- Flat base joining table and lift inside a microplate dispenser; dry interior.
- Positions are x/y in mm, right and rear of the lift screw's axis.
- Below: six M4 standoffs at −50.5/−17.5, −50.5/96.5, 64.5/−17.5, 64.5/74.5, 146.5/74.5, 199.5/−17.5. Lift motor on the axis: 22 mm pilot, M3 on a 31 mm square.
- Table rail at y 56.5: M3 at x 26, 76, 126, 176; 4 mm stop pins at x 0.8 and 201.2, each hit with up to 200 N, 7 mm above the plate.
- Lift column: M5 at −7.5/35.5, 4.5/29.5; 3 mm dowels at −8.5/28.5, 5.5/36.5.
- Table motor's bracket: M4 at −6.5/59.5, −6.5/105.5.
- Home sensor, lead going down: M3 at 164.5/26.5. Plate-lock pin, 5 mm: 202.1/34.5. Cable grommet, 16 mm: −27.5/36.5.
- The circuit board below, behind y 87 and right of x 24, stays reachable from above.
- 1,000 a year.

Everything here bolts to one plane, so a flat sheet does the job: 6061 aluminium, laser-cut, then drilled, tapped and reamed, and anodised.

The stop pins set the 5 mm thickness. At 200 N, 7 mm up, the pressure at the hole's edge is 200 / (4 x 5) + 6 x 200 x 9.5 / (4 x 5²) = 124 MPa. In 3 mm sheet it would be about 300 MPa, above the alloy's yield of roughly 276 MPa. An M3 thread also gets ten turns in 5 mm.

The rear edge stops at y = 80.5, 6.5 mm short of the circuit board. Only left of the lift screw does the plate run back to 115.5, to carry the motor bracket.

A window of 110 x 40 mm saves about 59 g and lets the sensor's lead down. Holes for pressed pins are reamed 0.02 mm under size. The motor's pilot has a 22.5 mm hole, and its screws clamp it.

The model, in build123d:

```python
"""Frame plate. The base of stage and lift. Here the lift screw's axis is at x = -54.5, y = -4.5, and the plate's underside at z = 0."""

from build123d import *

X, Y, Z = Vector(1, 0, 0), Vector(0, 1, 0), Vector(0, 0, 1)
CUT = Mode.SUBTRACT
PUMP = Pos(-90, -88, 168)
MOTOR_Y = 95
LIFT_NUT = (35.5, 83.5)
LIFT_CARRIAGE = (35.5, -6)
LIFT = (-37, 8)
X_TRAVEL, Y_TRAVEL = 151, 18
FRAME_Z, FRAME_T = 41, 5
RAIL_PITCH = 25
GUIDE_H = 13
CARRIAGE_L = 45.4
RAIL_GAP = 1.2
STAGE_X, X_RAIL_Y, Y_CARRIAGE_Y = 122, 52, 12.7
SADDLE = Pos(STAGE_X, 0, FRAME_Z + GUIDE_H)
SADDLE_X = 15
SADDLE_H = 20
X_SCREW = (-65, 78, 66)
BRACKET_SCREWS = [(4, -23), (4, 23)]
LIFT_X, LIFT_Y, _ = (PUMP * Pos(*LIFT_NUT)).position
COLUMN = Pos(LIFT_X, PUMP.position.Y + MOTOR_Y + GUIDE_H, FRAME_Z)
COLUMN_X = (-12.5, 9.5)
COLUMN_SCREWS = [(-7.5, 11), (4.5, 5)]
COLUMN_DOWELS = [(-8.5, 4), (5.5, 12)]
CARRIAGES = {"x": Pos(STAGE_X, X_RAIL_Y, FRAME_Z), "y": SADDLE * Pos(0, Y_CARRIAGE_Y, SADDLE_H) * Rot(Z=90),
             "lift": Plane((PUMP * Pos(LIFT_CARRIAGE[0], MOTOR_Y + GUIDE_H, LIFT_CARRIAGE[1])).position, x_dir=Z, z_dir=-Y).location}
TRAVELS = {"x": (-X_TRAVEL, 0), "y": (0, Y_TRAVEL), "lift": LIFT}
SENSORS = {"x": Plane((110, 22, FRAME_Z), x_dir=Y, z_dir=Z).location, "y": Plane((STAGE_X + SADDLE_X, 10, 71), x_dir=Z, z_dir=X).location,
           "lift": Plane((LIFT_X + COLUMN_X[1], 33, 180), x_dir=-Y, z_dir=X).location}
OPENER = (147.6, 30)
FRAME_SCREWS = [(-105, -22), (-105, 92), (10, -22), (10, 70), (145, -22), (92, 70)]
GROMMET = (-82, 32)


def square(pitch):
    return [(a * pitch / 2, b * pitch / 2) for a in (-1, 1) for b in (-1, 1)]


def facing(point, normal):
    return Plane(Vector(point), z_dir=normal).location


def spot(frame, *point):
    return (frame * Pos(*point)).position


def shape(*corners):
    """A face through corners (x, y) or (x, y, radius)."""
    with BuildSketch() as sketch:
        Polygon(*[c[:2] for c in corners], align=None)
        for c in corners:
            if c[2:] and c[2]:
                fillet(sketch.vertices().sort_by_distance((*c[:2], 0))[0], c[2])
    face = sketch.face()
    return face if face.normal_at().Z > 0 else -face


def rect(x0, x1, y0, y1, r=0):
    return shape((x0, y0, r), (x1, y0, r), (x1, y1, r), (x0, y1, r))


def raise_z(face, z0, z1, draft=0, mode=Mode.ADD):
    """Extrudes a plan from z0 to z1; a positive draft narrows it on the way."""
    extrude(Pos(Z=z0) * (face if z1 > z0 else -face), abs(z1 - z0), taper=draft, mode=mode)


def drill(points, along, *steps):
    """Holes at the points, in steps of (diameter, depth)."""
    for d, depth in steps:
        with Locations(*[facing(p, along) for p in points]):
            Cylinder(d / 2, depth, align=(Align.CENTER, Align.CENTER, Align.MIN), mode=CUT)


def rail_ends(axis):
    return TRAVELS[axis][0] - CARRIAGE_L / 2 + RAIL_GAP, TRAVELS[axis][1] + CARRIAGE_L / 2 - RAIL_GAP


def rail_holes(axis):
    a, b = rail_ends(axis)
    pitch = RAIL_PITCH if axis == "lift" else 2 * RAIL_PITCH
    count = int((b - a - 10) // pitch) + 1
    return [(a + b) / 2 + pitch * (k - (count - 1) / 2) for k in range(count)]


def stop_pins(axis):
    a, b = rail_ends(axis)
    return [CARRIAGES[axis] * Pos(x, 0) for x in (a - RAIL_GAP - 2, b + RAIL_GAP + 2)]


def rail_seat(axis, frame, depth):
    """The holes for a rail, its two stop pins and its home sensor, in a piece that stands at frame."""
    local = frame.inverse()
    rail, sensor = Plane(local * CARRIAGES[axis]), Plane(local * SENSORS[axis])
    drill([rail.from_local_coords((x, 0, 0)) for x in rail_holes(axis)], -rail.z_dir, (3, depth))
    drill([(local * pin).position for pin in stop_pins(axis)], -rail.z_dir, (3.98, 20))
    drill([sensor.origin], -sensor.z_dir, (3, min(depth, 8)))


top = lambda points: [(x, y, FRAME_T) for x, y, *_ in points]
with BuildPart() as plate:
    raise_z(shape((-112, -30, 4), (155, -30, 4), (155, 76, 4), (-55, 76, 5), (-55, 111, 4), (-112, 111, 4)), 0, FRAME_T)
    raise_z(rect(-20, 90, -10, 30, 8), 0, FRAME_T, mode=CUT)
    rail_seat("x", Pos(Z=FRAME_Z - FRAME_T), FRAME_T)
    drill(top(FRAME_SCREWS), -Z, (4.5, FRAME_T))
    drill(top([(LIFT_X, LIFT_Y)]), -Z, (22.5, FRAME_T))
    drill(top((LIFT_X + x, LIFT_Y + y) for x, y in square(31)), -Z, (3.4, FRAME_T))
    drill(top(spot(COLUMN, *p) for p in COLUMN_SCREWS), -Z, (5.5, FRAME_T))
    drill(top(spot(Pos(X_SCREW), *p) for p in BRACKET_SCREWS), -Z, (4.5, FRAME_T))
    drill(top(spot(COLUMN, *p) for p in COLUMN_DOWELS), -Z, (2.98, FRAME_T))
    drill(top([GROMMET]), -Z, (16, FRAME_T))
    drill(top([OPENER]), -Z, (4.98, FRAME_T))

result = plate.part
```
